Design the moving jaw of a harmonica clamp, 60,000 a year: it slides on two parallel 3 mm wire legs, 125 mm apart between centres, and presses a harmonica 27 mm deep and 20 mm thick against a sleeved cross wire, 6 mm outside, that joins the legs. Measured from the cross wire's axis, the jaw's face rests at 3 mm and a spring round each leg, 8.5 mm outside, bears on it at 9 mm; beyond the springs the legs crank out to 181 mm apart, and the jaw has to go on from there after the wire is bent. It also stops the instrument's back against a 5 N push from the mouth, and a single finger in its middle should open it by 25 mm, against 30 N of spring force, with no more than 60 N at a friction of 0.17.

Tilting is the main risk: a finger pushes beside the legs, and a thin sheet would jam on them. The bar is 1.2 mm DC01 strip from a progressive die, zinc plated, with a tab hemmed back behind each end. Shelf and tab together guide over 6 mm, and the forked tab seats the spring.

The lip stops the harmonica and stiffens the bar. Bent to 100°, its edge is 8.3 mm from the leg plane, so a finger there needs 30 / (1 - 2 x 0.17 x 8.3 / 6) = 57 N. At 90° it would need 64 N.

The slots are 3.3 mm wide and open to the ends, so the cranked legs can enter and one end may lead. Their bottoms clear the legs by 0.5 mm. The slots stay 2.45 mm from the hem's bend, and a 2 mm relief beside each hem keeps the shelf from tearing. The bar is 144 mm long with rounded corners.

CAD program (CadQuery, mm):

```python
"""Clamp bar. An angle: the shelf stands on y = 0 with its slots on the X axis, the lip points to -Y, the tabs lie toward +Y. With the jaw at rest, the cross wire's axis is at y = -4.2."""

import math

import cadquery as cq

WIRE = 3
GUIDE_SPAN = 125  # takes a harmonica 120 long, clear of the corners
BAR_LENGTH = 144
BAR_T = 1.2
BAR_BEND_R = BAR_T / 2
BAR_CORNER = 3
LIP = 8
LIP_ANGLE = 100  # brings its edge, where a finger pushes, nearer to the legs
SHELF = 17
SLOT_W, SLOT_FROM_LIP = 3.3, 10  # open to the ends: the bar goes onto the bent frame, and one end may lead
SLOT_PLAY = 0.5  # between a leg and the slot's bottom
HEM_R, HEM_Z = 1.8, -4.1
TAB_W, TAB_CORNER = 19, 1.5
PRONG_W, PRONG_REACH, PRONG_R = 1.8, 6, 0.8
RELIEF = 2
GUIDE_X = GUIDE_SPAN / 2
BAR_X = BAR_LENGTH / 2
SLOT_X = GUIDE_X - WIRE / 2 - SLOT_PLAY
LEDGE_Z = SLOT_FROM_LIP - SHELF
BEND_Z = SLOT_FROM_LIP - BAR_T - BAR_BEND_R
LIP_FLAT = LIP - BAR_T - BAR_BEND_R
TAB_X = BAR_X - TAB_W
RELIEF_Z = HEM_Z + BAR_T / 2
PRONG_X = GUIDE_X + PRONG_REACH
PRONG_ROOT_X = SLOT_X - PRONG_W
PRONG_Z = SLOT_W / 2 + PRONG_W

# Shelf and lip
outer_r = BAR_BEND_R + BAR_T
lip_angle = math.radians(LIP_ANGLE)
bend_end = (outer_r * (math.cos(lip_angle) - 1), BEND_Z + outer_r * math.sin(lip_angle))
bar = (
    cq.Workplane("YZ")
    .moveTo(0, LEDGE_Z)
    .lineTo(0, BEND_Z)
    .tangentArcPoint(bend_end, relative=False)
    .polarLine(LIP_FLAT, LIP_ANGLE + 90)
    .polarLine(BAR_T, LIP_ANGLE + 180)
    .polarLine(LIP_FLAT, LIP_ANGLE - 90)
    .tangentArcPoint((-BAR_T, BEND_Z), relative=False)
    .lineTo(-BAR_T, LEDGE_Z)
    .close()
    .extrude(BAR_X)
)

# Room for the hem, and its relief
room = (
    cq.Workplane("XZ")
    .moveTo(TAB_X, HEM_Z - SHELF)
    .rect(TAB_W, SHELF, centered=False)
    .extrude(BAR_T)
)
relief = (
    cq.Workplane("XZ")
    .moveTo(TAB_X - RELIEF / 2, RELIEF_Z - SHELF / 2)
    .slot2D(SHELF, RELIEF, 90)
    .extrude(BAR_T)
)
bar = bar.cut(room.union(relief))

# Hem and tab
hem = (
    cq.Workplane("XY", origin=(TAB_X, 0, HEM_Z))
    .moveTo(0, -BAR_T)
    .rect(TAB_W, BAR_T, centered=False)
    .revolve(180, (0, HEM_R, 0), (1, HEM_R, 0))
)
tab = (
    cq.Workplane("XZ", origin=(0, 2 * HEM_R, 0))
    .polyline([
        (TAB_X, HEM_Z),
        (BAR_X, HEM_Z),
        (BAR_X, 0),
        (PRONG_X, 0),
        (PRONG_X, PRONG_Z),
        (PRONG_ROOT_X, PRONG_Z),
    ])
    .close()
    .extrude(-BAR_T)
    .edges(cq.selectors.NearestToPointSelector((PRONG_ROOT_X, 2 * HEM_R + BAR_T / 2, PRONG_Z)))
    .fillet(BAR_CORNER)
)
bar = bar.union(hem).union(tab)

# Slot through shelf and tab
slot = (
    cq.Workplane("XZ")
    .moveTo(BAR_X, 0)
    .slot2D(2 * (BAR_X - SLOT_X), SLOT_W)
    .extrude(LIP, both=True)
)
bar = bar.cut(slot)

# Corners
bar = (
    bar.edges("|Y")
    .filter(lambda e: abs(e.Center().x - PRONG_X) < 0.01)
    .fillet(PRONG_R)
)
bar = (
    bar.edges("|Y")
    .filter(lambda e: abs(e.Center().x - BAR_X) < 0.01 and abs(e.Center().z) < SLOT_W)
    .fillet(TAB_CORNER)
)
bar = bar.edges(
    cq.selectors.NearestToPointSelector((TAB_X - RELIEF, -BAR_T / 2, LEDGE_Z))
).fillet(TAB_CORNER)
bar = bar.edges(">X").edges("<Y").fillet(BAR_CORNER)

result = bar.mirror("YZ", union=True)
```
